This block closes one end of a rodless air cylinder, stops its piston and brings in the air. Datum: middle of the base at the outer end face, x toward the tube.

- Tube, 58 × 33.5, from x 25: bore 20 at z 17; air passages 4 across at y ±16, z 11.5; M3 threads at y ±10, z 25.2 and y 0, z 3.9.
- Piston, 19.2 across, stops at x 34.5.
- Cushion ring: 6 across, 8 seated, on the bore axis. Its M5 bleed needle enters from +y at x 19.5, z 17.
- Sealing belt, 8.4 wide, z 26 to 29.6, and dust band, 8 wide, top at z 30.45, run out through the end face. A clamp between them needs ledges at z 29.3.
- Machine screws at x 4.5, y ±22.5: M4 from above, M6 from below.
- Head plate, 20 wide and 1 thick, on z 33: pegs 3.5 across and 2.2 long at x 12.5, y ±7.5. It covers two M2 screws, at x 12.5, y ±3.2, that press the band onto the clamp.
- M5 fittings at the end and at the -y side must each reach both chambers; one at the +y side reaches the near chamber only. Air from the mounting surface must reach both chambers too, through two M5 ports in the base with O-ring seats 8.4 across and 1.1 deep. M5 plugs, 5 long, close the ports that are not in use.

Pressure 0.8 MPa, proof 1.2. 6,000 a year.

The strips need a window right through the block, so I extrude the outline and window together in 6061-T6, saw the bar and mill the ends. The block is 25 mm long and 60 wide.

A spigot, 19.8 mm across, is milled from the same bar and reaches 9.5 mm into the bore, to the piston's stop. It has a groove for an O-ring. A recess 0.5 mm deep in its face lets air act on a piston that rests there.

The window is 9.5 mm wide. Two ledges with tops at z 29.3 carry the clamp, and a funnel at the inner face leads the strips in.

At 0.8 MPa three M3 screws hold 251 N from the bore and 33 N from the tube passage joined to it, over its 7.2 mm O-ring seat: 284 N in all. The lowest takes the most, (251 × 8.2 + 33 × 13.7) / 21.3 = 118 N. Straight drillings join the upper and middle ports to the ring and one tube passage, and the lower and offset ports to the other passage. The needle's hole meets a 2 mm bypass.

CAD program (build123d, mm):

```python
"""Head cover left."""

from collections import namedtuple
from math import radians, tan
from build123d import *

BORE = 20
AXIS_Z = 17  # piston axis above the base
HEAD_L, HEAD_W, HEAD_H, HEAD_R = 25, 60, 33.5, 0.4
SPIGOT_D, SPIGOT_L = BORE - 0.2, 9.5
RECESS_D, RECESS_H = 16, 0.5  # keeps the bypass open and lets air onto a piston that rests on the spigot
GASKET_X, GASKET_ROOT_D, GASKET_GROOVE_W = 30, 17.6, 2  # groove for an O-ring 17 x 1.5
MOUNT_X, MOUNT_Y, MOUNT_D, MOUNT_CBORE_D, MOUNT_CBORE_H = 4.5, 22.5, 4.8, 7.5, 4.5
MOUNT_THREAD_L = 12  # M6 from below
PORT_X, UPPER_PORT_Z, LOWER_PORT_Z = 12.5, 21.5, 11.5  # ports take M5 x 0.8 fittings
MIDDLE_PORT_Z, OFFSET_PORT_Y, OFFSET_PORT_Z = 19.5, 12, 14.5
PORT_THREAD_L = 7.5
GALLERY_D, GALLERY_Z = 3, 21  # upper gallery, low in its port to pass under the head screws
FEED_D = 4
LINK_D = 2.9
BYPASS_D = 2
BYPASS_Y = 6.5
NEEDLE_X, NEEDLE_BORE_D, NEEDLE_BORE_Y, NEEDLE_THREAD_L, NEEDLE_CHAMBER_Y, NEEDLE_SEAT_D = 19.5, 6, 20, 8, 5, 2.5
PASSAGE_SEAT_D, BOTTOM_SEAT_D, SEAT_H = 7.2, 8.4, 1.1  # O-ring seats at the passages and the bottom ports
HEAD_SCREWS = [(-10, 25.2), (10, 25.2), (0, 3.9)]  # y, z of the M3 screws
HEAD_CBORE_H = 4.5
CAP_D = 6
WINDOW_W, WINDOW_LOW, WINDOW_HIGH, WINDOW_R = 9.5, 25.6, 30.8, 0.3  # way of belt and band through the head
NECK_W, LEDGE_Z, LEDGE_T, LEDGE_ROOT_Z = 5, 29.3, 0.5, 26.5  # two ledges in the window carry the belt clamp
FUNNEL_Y, FUNNEL_Z, FUNNEL_R = 3.5, 29.8, 1.9  # leads both strips into the window
BAND_SCREW_Y = 3.2
BAND_SCREW_M = 2
PLATE_W = 20
PLATE_Z = 33
PLATE_GAP = 0.8
PLATE_PEG_Y = 7.5
PLATE_PEG_D = 3.5
PLATE_PEG_L = 2.2
PRY_W, PRY_L, PRY_H = 4, 3.5, 0.8  # notch for a screwdriver under the head plate
PASSAGE_Y, PASSAGE_Z, PASSAGE_D = 16, LOWER_PORT_Z, 4  # air passages from head to head
CUSHION_D = 6
CUSHION_SEAT_L = 8
NEEDLE_M = 5
TAP_DRILL = {2: 1.6, 3: 2.5, 4: 3.3, 5: 4.2, 6: 5}
PITCH = {2: 0.4, 3: 0.5, 4: 0.7, 5: 0.8, 6: 1}
M3_CLEARANCE = 3.4
POINT = tan(radians(90 - 118 / 2))  # length of a drill's point for each mm of radius
LOW = (Align.CENTER, Align.CENTER, Align.MIN)
HIGH = (Align.CENTER, Align.CENTER, Align.MAX)
X, Y, Z = Vector(1, 0, 0), Vector(0, 1, 0), Vector(0, 0, 1)
Drilling = namedtuple("Drilling", "at along d depth tap tap_depth", defaults=(0, 0))


def tapped(at, along, size, thread, depth=None):
    """A metric coarse thread in a hole that is two pitches deeper, unless its depth is given."""
    return Drilling(at, along, TAP_DRILL[size], depth or thread + 2 * PITCH[size], size, thread)


def drill(holes):
    """Cuts drillings, with their points and threads, from the part that is being built."""
    for hole in holes:
        r = hole.d / 2
        mouth = [(0, -1), (hole.tap / 2, -1), (hole.tap / 2, hole.tap_depth), (r, hole.tap_depth)] if hole.tap else [(0, -1), (r, -1)]
        across = X if hole.along.X == 0 else Y
        side = Plane(hole.at, x_dir=across, z_dir=across.cross(hole.along))
        revolve(outline([*mouth, (r, hole.depth), (0, hole.depth + r * POINT)], side), Axis(hole.at, hole.along), mode=Mode.SUBTRACT)


def outline(points, plane=Plane.XY, radius=0):
    """A closed outline on a plane, with its corners rounded if a radius is given."""
    with BuildSketch(plane) as sketch:
        with BuildLine():
            Polyline(points, close=True)
        make_face()
        if radius:
            fillet(sketch.vertices(), radius)
    return sketch.sketch


def flipped(points):
    """The other half of a symmetric section, in the order that carries its outline on."""
    return [(-y, z) for y, z in reversed(points)]


def head_section():
    """The block with the bed of its plate, and the window, whose floor carries the spigot on."""
    bed, side, neck = PLATE_W / 2 + PLATE_GAP, WINDOW_W / 2, NECK_W / 2
    half = [(HEAD_W / 2, 0), (HEAD_W / 2, HEAD_H)]
    window = [(side, WINDOW_LOW), (side, LEDGE_ROOT_Z), (neck, LEDGE_Z - LEDGE_T), (neck, LEDGE_Z), (side, LEDGE_Z), (side, WINDOW_HIGH)]
    with BuildSketch() as sketch:
        add(outline(half + flipped(half), radius=HEAD_R))
        with Locations((0, HEAD_H)):
            Rectangle(2 * bed, 2 * (HEAD_H - PLATE_Z), mode=Mode.SUBTRACT)
        add(outline(window + flipped(window), radius=WINDOW_R), mode=Mode.SUBTRACT)
        with Locations((0, AXIS_Z)):
            Circle(SPIGOT_D / 2)
    return Plane.YZ * sketch.sketch


def pry_notch(hand):
    """It opens at the inner face of the left head, and at the outer end face of the right one."""
    return Vector(HEAD_L if hand > 0 else 0, hand * PLATE_PEG_Y, PLATE_Z)


def head_holes(hand):
    """Drillings by the face that they enter.

    The upper and the middle port, the cushion ring and the passage at +y are joined; so are the
    lower and the offset port and the passage at -y. Either head thus feeds both chambers.
    """
    left = hand > 0
    side, way = -hand * HEAD_W / 2, Y * hand
    spigot = HEAD_L + SPIGOT_L
    inner = [
        Drilling((spigot, 0, AXIS_Z), -X, FEED_D, spigot - PORT_X + 1),
        Drilling((spigot, hand * BYPASS_Y, AXIS_Z), -X, BYPASS_D, spigot - NEEDLE_X),
        Drilling((HEAD_L, hand * PASSAGE_Y, PASSAGE_Z), -X, PASSAGE_D, HEAD_L - PORT_X),
        Drilling((HEAD_L, -hand * PASSAGE_Y, PASSAGE_Z), -X, PASSAGE_D, HEAD_L - (PORT_X if left else NEEDLE_X)),
    ]
    end = [tapped((0, y, z), X, 5, PORT_THREAD_L, PORT_X + 1.5) for y, z in ((0, MIDDLE_PORT_Z), (-hand * OFFSET_PORT_Y, OFFSET_PORT_Z))]
    end += [Drilling((0, y, z), X, M3_CLEARANCE, HEAD_L + 1) for y, z in HEAD_SCREWS]
    ports = [
        tapped((PORT_X, side, UPPER_PORT_Z), way, 5, PORT_THREAD_L),
        Drilling((PORT_X, side, GALLERY_Z), way, GALLERY_D, HEAD_W / 2),
        tapped((PORT_X, side, LOWER_PORT_Z), way, 5, PORT_THREAD_L, HEAD_W / 2 + (2 - OFFSET_PORT_Y if left else PASSAGE_Y)),
    ]
    back = [
        tapped((NEEDLE_X, -side, AXIS_Z), -way, NEEDLE_M, HEAD_W / 2 - NEEDLE_BORE_Y + NEEDLE_THREAD_L, HEAD_W / 2 - NEEDLE_CHAMBER_Y),
        Drilling((NEEDLE_X, -side, AXIS_Z), -way, NEEDLE_SEAT_D, HEAD_W / 2 - 1),
    ]
    if left:
        back += [tapped((PORT_X, -side, UPPER_PORT_Z), -way, 5, PORT_THREAD_L), Drilling((PORT_X, -side, GALLERY_Z), -way, GALLERY_D, HEAD_W / 2)]
    else:
        inner += [Drilling((HEAD_L, PASSAGE_Y, GALLERY_Z), -X, LINK_D, HEAD_L - PORT_X)]
    bottom = [tapped((x, y, 0), Z, 5, PORT_THREAD_L + SEAT_H, GALLERY_Z if y > 0 else PASSAGE_Z) for x, y in ((NEEDLE_X, -hand * PASSAGE_Y), (PORT_X, hand * PASSAGE_Y))]
    bottom += [tapped((MOUNT_X, y, 0), Z, 6, MOUNT_THREAD_L) for y in (-MOUNT_Y, MOUNT_Y)]
    top = [Drilling((MOUNT_X, y, HEAD_H), -Z, MOUNT_D, HEAD_H - MOUNT_THREAD_L) for y in (-MOUNT_Y, MOUNT_Y)]
    top += [tapped((PORT_X, y, PLATE_Z), -Z, BAND_SCREW_M, PLATE_Z - WINDOW_HIGH + 0.8, PLATE_Z - WINDOW_HIGH + 0.9) for y in (-BAND_SCREW_Y, BAND_SCREW_Y)]
    top += [Drilling((PORT_X, y, PLATE_Z), -Z, PLATE_PEG_D, PLATE_PEG_L + 0.5) for y in (-PLATE_PEG_Y, PLATE_PEG_Y)]
    return {"inner": inner, "end": end, "ports": ports, "back": back, "bottom": bottom, "top": top}


hand = 1

holes = head_holes(hand)
with BuildPart() as part:
    extrude(head_section(), HEAD_L, dir=X)
    with BuildSketch(Plane.YZ.offset(HEAD_L)):
        with Locations((0, FUNNEL_Z)):
            SlotCenterToCenter(2 * FUNNEL_Y, 2 * FUNNEL_R)
    extrude(amount=0.1 - FUNNEL_R, taper=45, mode=Mode.SUBTRACT)
    with BuildSketch(Plane(pry_notch(hand))):
        SlotOverall(2 * PRY_L, PRY_W)
    extrude(amount=-PRY_H, mode=Mode.SUBTRACT)
    with Locations(Plane((HEAD_L, 0, AXIS_Z), z_dir=X)):
        Cylinder(SPIGOT_D / 2, SPIGOT_L, align=LOW)
    chamfer(part.edges().group_by(Axis.X)[-1], 0.5)
    with BuildSketch(Plane.YZ.offset(GASKET_X)):
        with Locations((0, AXIS_Z)):
            Circle(BORE / 2)
            Circle(GASKET_ROOT_D / 2, mode=Mode.SUBTRACT)
    extrude(amount=GASKET_GROOVE_W, mode=Mode.SUBTRACT)
    with Locations(Plane((HEAD_L + SPIGOT_L, 0, AXIS_Z), z_dir=X)):
        Cylinder(RECESS_D / 2, RECESS_H, align=HIGH, mode=Mode.SUBTRACT)
        Cylinder(CUSHION_D / 2, CUSHION_SEAT_L, align=HIGH, mode=Mode.SUBTRACT)
    with Locations(*[Plane((HEAD_L, y, PASSAGE_Z), z_dir=X) for y in (-PASSAGE_Y, PASSAGE_Y)]):
        Cylinder(PASSAGE_SEAT_D / 2, SEAT_H, align=HIGH, mode=Mode.SUBTRACT)
    with Locations(*[Plane((0, y, z), z_dir=X) for y, z in HEAD_SCREWS]):
        Cylinder(CAP_D / 2, HEAD_CBORE_H, align=LOW, mode=Mode.SUBTRACT)
    with Locations((MOUNT_X, -MOUNT_Y, HEAD_H), (MOUNT_X, MOUNT_Y, HEAD_H)):
        Cylinder(MOUNT_CBORE_D / 2, MOUNT_CBORE_H, align=HIGH, mode=Mode.SUBTRACT)
    with Locations(*[hole.at for hole in holes["bottom"] if hole.tap == 5]):
        Cylinder(BOTTOM_SEAT_D / 2, SEAT_H, align=LOW, mode=Mode.SUBTRACT)
    with Locations(Plane((NEEDLE_X, hand * NEEDLE_BORE_Y, AXIS_Z), z_dir=Y * hand)):
        Cylinder(NEEDLE_BORE_D / 2, HEAD_W / 2, align=LOW, mode=Mode.SUBTRACT)
    for face in holes.values():
        drill(face)

result = part.part
```
